- Closes the upper end of a hollow aluminium column on a restaurant robot, beside the top tray, where hands and cloths pass.
- Column end: D-shaped, 108 × 24 mm, walls 2.5 mm. The flat side has R3 corners, the round side R18. Two 5 mm holes run down into it at x = ±39.5, 10 mm from the flat side.
- Tray: starts 0.5 mm from the flat side over the middle 58 mm, and 5.5 mm from it to the left and right of that. Its underside is level with the column's end and its upper face 3.4 mm higher. The cap must not stand above it.
- Load: wiping and the odd knock. It is never taken off.
- Colour to match white covers. 800 a year.

Since it stays on for good, the cap can be bonded and needs no screws or clips. ABS takes adhesive well and comes in the white of the other covers.

The plate follows the column's outline exactly and is 3 mm thick. That puts its top 0.4 mm below the tray's, so a plate slid off the tray doesn't catch it. The upper edge is chamfered 0.8 mm for hands and cloths.

Glue alone would let the cap drift while it sets, and a shifted edge shows. Two pegs, 4.4 mm across at the root and 5 mm long, drop into the column's holes and place it to within 0.3 mm. They taper by 1°, which frees them from the mould and leads them in. A step of 0.3 mm can still be seen and felt, so the cap is lined up by hand and taped until the glue sets.

Solid pegs would put 4.4 mm of plastic under a 3 mm plate and leave a sink mark in the visible top over each. So each peg has a 2 mm hole up its middle, 5 mm deep from the tip, which leaves walls of 1.2 mm at the root. The hole widens by 1° towards the tip to come off its core pin, and the wall there is still 1 mm.

The mould parts at the plate's underside and has no slides. The gate is in the middle of the edge that faces the tray, where the gap is only 0.5 mm and its mark is hidden.

The part in build123d (millimetres):

```python
"""Column cap."""

from build123d import *

BOSS_DRAFT = 1
SIDES = (-1, 1)
COLUMN_W = 108
COLUMN_T = 24
COLUMN_EDGE = 3
COLUMN_ROUND = 18
SCREW_PORT = (39.5, 10)
COLUMN_CAP_T = 3


def d_section(width, depth, back_r, front_r):
    """The column's outline: flat at y = 0, rounded towards +y."""
    with BuildSketch() as section:
        Rectangle(width, depth, align=(Align.CENTER, Align.MIN))
        fillet(section.vertices().group_by(Axis.Y)[-1], front_r)
        fillet(section.vertices().group_by(Axis.Y)[0], back_r)
    return section.sketch


with BuildPart() as cap:
    extrude(d_section(COLUMN_W, COLUMN_T, COLUMN_EDGE, COLUMN_ROUND), COLUMN_CAP_T)
    chamfer(cap.edges().group_by(Axis.Z)[-1], 0.8)
    with BuildSketch():  # pegs that find the screw ports
        with Locations(*((s * SCREW_PORT[0], SCREW_PORT[1]) for s in SIDES)):
            Circle(2.2)
    extrude(amount=-5, taper=BOSS_DRAFT)
    with BuildSketch():  # cored, so that the top doesn't sink over them
        with Locations(*((s * SCREW_PORT[0], SCREW_PORT[1]) for s in SIDES)):
            Circle(1)
    extrude(amount=-5, taper=-BOSS_DRAFT, mode=Mode.SUBTRACT)

result = cap.part
```
